- Ground runner of a drone's landing leg, lying fore and aft.
- Held at its middle, the datum, by a bonded sleeve 19.5 mm long with a 12.2 mm bore, leaving 0.1 mm all round for glue.
- A rubber cap with an 11.4 mm bore stretches over each end and adds 2.5 mm to the length.
- The craft needs at least 370 mm between cap ends to stand steadily. Its case is 470 mm long inside.
- Landing load: 45 N upward on each skid, normally shared by both ends on soft ground.
- Grass, grit and dry weather.
- 600 a year, cheap to replace.

Sleeve and caps call for a 12 mm outside diameter, which leaves wall, length and material to choose. I saw the skid from phenolic laminate tube with a 1 mm wall. It needs no holes, so a replacement is one cut and a bond.

The length is 415 mm, or 420 mm over the caps. That is 50 mm more footing than asked for and leaves 50 mm free in the case.

With 22.5 N at each end and 198 mm from there to the sleeve, the moment is 4.5 N m. The tube's section modulus is 88 mm³, so the stress is 51 MPa, about half of what the laminate stands. If the whole 45 N lands on one end it reaches 101 MPa, with almost no margin. A thicker wall or carbon-epoxy would cure that, for more mass or money.

CAD program (build123d, mm):

```python
"""Skid, along z from its end at z = 0; its middle, the datum, lies at z = 207.5."""

from build123d import *

CROSS_PIN_D = 2
CROSS_PIN_CLEAR = 2.1
ROD_D = 12
TUBE_WALL = 1
SKID_L = 415


def facing(point, normal):
    """A place on a face, with z along the face's outward normal."""
    return Location(Plane(point, z_dir=normal))


def cross_hole(point, normal, diameter=CROSS_PIN_D):
    with Locations(facing(point, normal)):
        Hole(diameter / 2)


diameter = ROD_D
length = SKID_L
pins = ()

with BuildPart() as tube:
    with BuildSketch():
        Circle(diameter / 2)
        Circle(diameter / 2 - TUBE_WALL, mode=Mode.SUBTRACT)
    extrude(amount=length)
    for pin in pins:
        cross_hole(*pin, CROSS_PIN_CLEAR)

result = tube.part
```
